The driven wheel of a 12 kg robotic mower carries a rubber tyre on a shaft; positions run outward along the axle from its mounting face on the chassis. The shaft is 11.95 mm thick with flats 9.5 mm apart from 42 to 62, where a washer and M8 nut follow, and its housing, 35 mm across, ends at 40; the tyre's bore, 181 mm when slack, runs from 25 to 75 and has five grooves 4.2 mm wide out to radius 94.6 and, 18° on, five pockets 14 mm wide out to 92.4, between 42 and 47; a removable cap hides the nut, with a snap bead of radius 87.2 at 71 and five 6.3 mm pins on radius 52, whose shoulders rest at 45.5. Expect wet grass, 120 N, 7 N m and 40,000 wheels a year.

Torque decides the hub. On flats 20 mm long, 7 N m presses about 1.5 x 7000 / (3.6² x 20) = 40 MPa at their edges, which calls for a glass-filled plastic; PP-GF30 also takes up hardly any water.

The mould parts in the middle of a 3.5 mm web. Ten ribs on each side, 2.6 mm thick, brace the web between hub and drum; the inner ones start at radius 23, about 6 mm clear of the axle housing.

The drum's radius of 91.5 stretches the tyre by 1 mm all round. Five splines, 3 mm high, drive it, and five low keys stop it from sliding off.

Five ramped catches, 12 mm wide, hold the cap's bead, so the cap can be prised off. Pins reaching through windows in the web form their undersides, which saves side slides. Five 6.5 mm holes take the cap's pins.

CAD program (build123d, mm):

```python
"""Wheel."""

import math
from functools import cache
from build123d import *

DRAFT = 1.5
PIN_DRAFT = 0.6
PILOT_D = 3.3
FAR = 600
DRUM_R = 91.5
DRUM_BORE_R = 87.3
CAP_R = 86.5
TREAD_IN, TREAD_OUT, TREAD_LIP = 25, 78, 3
WEB, WEB_T, HUB_END, HUB_D = 42, 3.5, 62, 19.5
SPOKES = 5
CAP_POST_R = 52
BEAD_Z = 71
SPLINE_SIZE = (5, 4)
SHAFT_D = 12
SHAFT_FLATS = 9.5
TRACK_D = 11.95


def rectangle(x, y, size, r=0):
    return [(x + i * size[0] / 2, y + j * size[1] / 2, r) for i, j in ((-1, -1), (1, -1), (1, 1), (-1, 1))]


def ring_of(count, r, start=0):
    return [(r * math.cos(a), r * math.sin(a)) for a in (math.radians(start + 360 * k / count) for k in range(count))]


def inset(corners, d):
    """The corners of the outline that runs d further in."""
    spots = [Vector(c[0], c[1]) for c in corners]
    hand = math.copysign(1, sum(a.cross(b).Z for a, b in zip(spots, spots[1:] + spots[:1])))
    moved = []
    for before, spot, after, corner in zip(spots[-1:] + spots, spots, spots[1:] + spots[:1], corners):
        u, v = (spot - before).normalized(), (after - spot).normalized()
        new = spot + Vector(-u.Y - v.Y, u.X + v.X) * (hand * d / (1 + u.dot(v)))
        r = corner[2] if len(corner) > 2 else 0
        moved.append((new.X, new.Y, r and max(r - math.copysign(1, hand * u.cross(v).Z) * d, 0.4)))
    return moved


def outline(corners, d=0):
    """A closed wire of lines and corner arcs."""
    corners = inset(corners, d)
    spots, runs = [Vector(x, y) for x, y, _ in corners], []
    for before, spot, after, (_, _, r) in zip(spots[-1:] + spots, spots, spots[1:] + spots[:1], corners):
        u, v = (before - spot).normalized(), (after - spot).normalized()
        half = math.radians(u.get_angle(v)) / 2
        reach = r and min(r / math.tan(half), 0.49 * (before - spot).length, 0.49 * (after - spot).length)
        runs.append([spot + u * reach, spot + (u + v).normalized() * reach * (1 - math.sin(half)) / math.cos(half), spot + v * reach] if r else [spot])
    edges = []
    for run, following in zip(runs, runs[1:] + runs[:1]):
        edges += [Edge.make_three_point_arc(*run)] if len(run) > 1 else []
        edges.append(Edge.make_line(run[-1], following[0]))
    return Wire(edges)


def pad(corners, start, end, d=0, draft=DRAFT, plane=Plane.XY):
    """The outline, d further in, drawn from start to end; it narrows toward the end by the draft."""
    first, way, lean = plane.offset(start) * outline(corners, d), plane.z_dir * (end - start), abs(end - start) * math.tan(math.radians(draft))
    if any(0 < edge.radius < abs(lean) + 0.2 for edge in first.edges().filter_by(GeomType.CIRCLE)):
        return Solid.make_loft([first, plane.offset(end) * outline(corners, d + lean)], ruled=True)
    solid = Solid.extrude(Face(first), way)
    return solid.draft(solid.faces().filter_by(lambda f: abs(f.normal_at().dot(plane.z_dir)) < 0.5), Plane(plane.offset(start).origin, z_dir=way), draft) if draft else solid


def across(corners, d=0, y0=-FAR, y1=FAR, draft=0):
    """A profile (x, z), drawn along y from y0 to y1."""
    return pad(corners, -y0, -y1, d, draft, Plane.XZ)


def peg(x, y, start, end, d, draft=PIN_DRAFT, plane=Plane.XY):
    """A round boss or hole, d across at its start; a positive draft narrows it toward the end."""
    base, length = Plane(plane.from_local_coords((x, y, start)), z_dir=plane.z_dir * math.copysign(1, end - start)), abs(end - start)
    if not draft:
        return Solid.make_cylinder(d / 2, length, base)
    return Solid.make_cone(d / 2, d / 2 - length * math.tan(math.radians(draft)), length, base)


def hole(x, y, start, end, d=PILOT_D, plane=Plane.XY):
    return peg(x, y, start, end, d, 0, plane)


def rib(a, b, root, tip, t=2.2):
    """A drafted rib from a to b in the plan."""
    side = Vector(a[1] - b[1], b[0] - a[0]).normalized() * t / 2
    return pad([(p[0] + s * side.X, p[1] + s * side.Y) for p, s in ((a, 1), (a, -1), (b, -1), (b, 1))], root, tip, draft=PIN_DRAFT)


def revolved(corners, d=0):
    """A section (r, z), turned about z."""
    return Solid.revolve(Face(Plane.XZ * outline(corners, d)), 360, Axis.Z)


def drum_keys():
    """They hold the tread on; their outer flank is the lead-in"""
    middle = WEB + WEB_T / 2
    key = across([(DRUM_R - 2, middle - 1.5), (DRUM_R + 0.8, middle - 1.2), (DRUM_R + 0.9, middle), (DRUM_R - 2, middle + 5)], 0, -7, 7)
    return [Rot(Z=360 * (k + 0.25) / SPOKES) * key for k in range(SPOKES)]


def drum_splines(start, end, d=0, draft=PIN_DRAFT):
    """They drive the tread"""
    return [Rot(Z=360 * k / SPOKES) * pad(rectangle(DRUM_R + 0.5, 0, SPLINE_SIZE), start, end, d, draft) for k in range(SPOKES)]


def catch_windows(top):
    """The ways of the pins that form the cap's catches. The catches hold by a ramp, so that the cap can be prised off to reach the nut"""
    return [Rot(Z=360 * (k + 0.5) / SPOKES) * pad(rectangle(DRUM_BORE_R - 1.6, 0, (4.6, 15)), TREAD_IN - 1, top, 0, PIN_DRAFT) for k in range(SPOKES)]


@cache
def make_wheel():
    middle, ends = WEB + WEB_T / 2, (TREAD_IN, TREAD_OUT - TREAD_LIP)
    catch = [(DRUM_BORE_R + 1, BEAD_Z + 0.8), (DRUM_BORE_R, BEAD_Z + 0.8), (CAP_R + 0.1, BEAD_Z + 1.8), (DRUM_BORE_R, ends[1]), (DRUM_BORE_R + 1, ends[1])]
    with BuildPart() as wheel:
        add(revolved([(0, WEB), (DRUM_BORE_R - 0.2, WEB, 1.5), (DRUM_BORE_R, ends[0]), (DRUM_R - 0.3, ends[0]), (DRUM_R, middle), (DRUM_R - 0.4, ends[1]), (DRUM_BORE_R + 0.15, ends[1]),
                      (DRUM_BORE_R - 0.2, WEB + WEB_T, 1.5), (HUB_D / 2 + 0.3, WEB + WEB_T, 1.5), (HUB_D / 2, HUB_END), (0, HUB_END)]))
        add(catch_windows(BEAD_Z + 0.8), mode=Mode.SUBTRACT)
        with PolarLocations(0, SPOKES, 180 / SPOKES):
            add(across(catch, 0, -6, 6))
        add(drum_splines(middle, ends[0] + 2) + drum_splines(middle, ends[1] - 3))
        with PolarLocations(0, 2 * SPOKES, 90):
            add([rib((8, 0), (DRUM_BORE_R + 1, 0), middle, HUB_END - 1, 2.6), rib((23, 0), (DRUM_BORE_R + 1, 0), middle, ends[0] + 5, 2.6)])
        add(drum_keys())
        with BuildSketch(Plane.XY.offset(WEB)):
            Circle(TRACK_D / 2 + 0.05)
            Rectangle(SHAFT_D + 1, SHAFT_FLATS + 0.1, mode=Mode.INTERSECT)
        extrude(amount=HUB_END - WEB, mode=Mode.SUBTRACT)
        add([hole(x, y, WEB, WEB + WEB_T, 6.5) for x, y in ring_of(SPOKES, CAP_POST_R)], mode=Mode.SUBTRACT)
    return wheel.part


result = make_wheel()
```
